A screwed steel hatch, 3 mm thick, covers a window in a robot arm. The hatch rests on metal, so the seal has to work in a fixed gap.

- The window is 54 × 118 mm with 8 mm corners.
- Round it runs a rebate 2 mm deep and 5.5 mm wide, with outer corners of 13.5 mm.
- The hatch closes flush over the rebate, on four screws at the corners, 60 × 128 mm apart. It must not bow noticeably.
- It is opened every few years to change a battery.
- Damp air, irrigation spray and soil, up to 40 °C.
- Needed: 1,500 a year.

With a fixed gap of 2 mm, a solid rubber ring would either miss the hatch or force it up when tolerances add. Closed-cell EPDM foam is soft enough to take up the scatter and doesn't soak up water. I make it 3 mm thick, so the hatch squeezes it by a third.

The ring is 4.5 mm wide. That leaves 0.25 mm to the rebate's wall and 0.75 mm to the window's edge, so it drops in and doesn't hang into the opening. At about 0.1 MPa over some 1,570 mm² it pushes back with 160 N, or 40 N a screw, which a 3 mm steel hatch bears easily. It is cut in one piece on a steel-rule die, with no joint to leak.

The model, in CadQuery:

```python
"""Hatch gasket. Closed-cell EPDM, drawn free; its 0.1 MPa bow the hatch by 0.1."""

import cadquery as cq

HATCH_WINDOW = (-27, 27, 160, 278)
HATCH_FOAM = (4.5, 3)


def grown_box(sides, radius, by, thickness):
    u0, u1, v0, v1 = sides
    return (
        cq.Workplane("XY")
        .center((u0 + u1) / 2, (v0 + v1) / 2)
        .rect(u1 - u0 + 2 * by, v1 - v0 + 2 * by)
        .extrude(thickness)
        .edges("|Z")
        .fillet(radius + by)
    )


width, thickness = HATCH_FOAM
inner, outer = (grown_box(HATCH_WINDOW, 8, 0.75 + by, thickness) for by in (0, width))

result = outer.cut(inner)
```
